At the upper end of each track of a stair-climbing wheelchair, a toothed rubber belt 36 mm wide turns back round a free roller, which this part is. It runs on two 608 bearings (8 x 22 x 7 mm) on a fixed 8 mm axle, between side plates 38 mm apart, with a 2 mm spacer ring at each end. The belt is 9.1 mm thick from the tips of its teeth to its tread, and the track's end must stay under 55 mm high to pass over landings; each run pulls with at most 750 N, at 93 mm/s, in grit and wet, and 2,000 rollers are needed a year.

The height limit allows a roller of 55 - 2 × 9.1 = 36.8 mm at most, and the bearings need 22 mm. I choose 30 mm, which makes the track's end 48 mm high and leaves a 4 mm wall round each bearing. So tight a turn works the belt harder, which is the price of a slim end.

The roller is turned from aluminium 6061-T6 and anodised against grit. It is smooth, because the belt isn't driven here and can ride on the tips of its teeth.

Its length is 33.6 mm. With the two spacer rings that makes 37.6, so 0.4 mm of play remains between the plates. The bearing seats are 7 mm deep, flush with the ends, and their mouths are chamfered. Between them a 17 mm bore leaves a 2.5 mm shoulder behind each outer ring. The two bearings share 1.5 kN.

The part in FreeCAD (millimetres):

```python
"""Idler roller."""

import FreeCAD as App
import Part
from FreeCAD import Vector

IDLER_D = 30
IDLER_W = 33.6
BEARINGS = {"608": (8, 12.5, 22, 7), "6901": (12, 15.8, 24, 6), "6804": (20, 23.8, 32, 7)}  # bore, inner ring, outside, width
SEATS = {kind: size[2] - 0.01 for kind, size in BEARINGS.items()}  # M7
IDLER_HALF = [(8.5, IDLER_W / 2 - 7), (SEATS["608"] / 2, IDLER_W / 2 - 7), (SEATS["608"] / 2, IDLER_W / 2 - 0.3), (11.3, IDLER_W / 2),
              (IDLER_D / 2 - 0.5, IDLER_W / 2), (IDLER_D / 2, IDLER_W / 2 - 0.5)]
IDLER_ROLLER = [(r, -z) for r, z in IDLER_HALF] + IDLER_HALF[::-1]
profile = [Vector(r, 0, z) for r, z in IDLER_ROLLER]

face = Part.Face(Part.makePolygon(profile + profile[:1]))
body = face.revolve(Vector(0, 0, 0), Vector(0, 0, 1), 360)

result = body
Part.show(result)
```
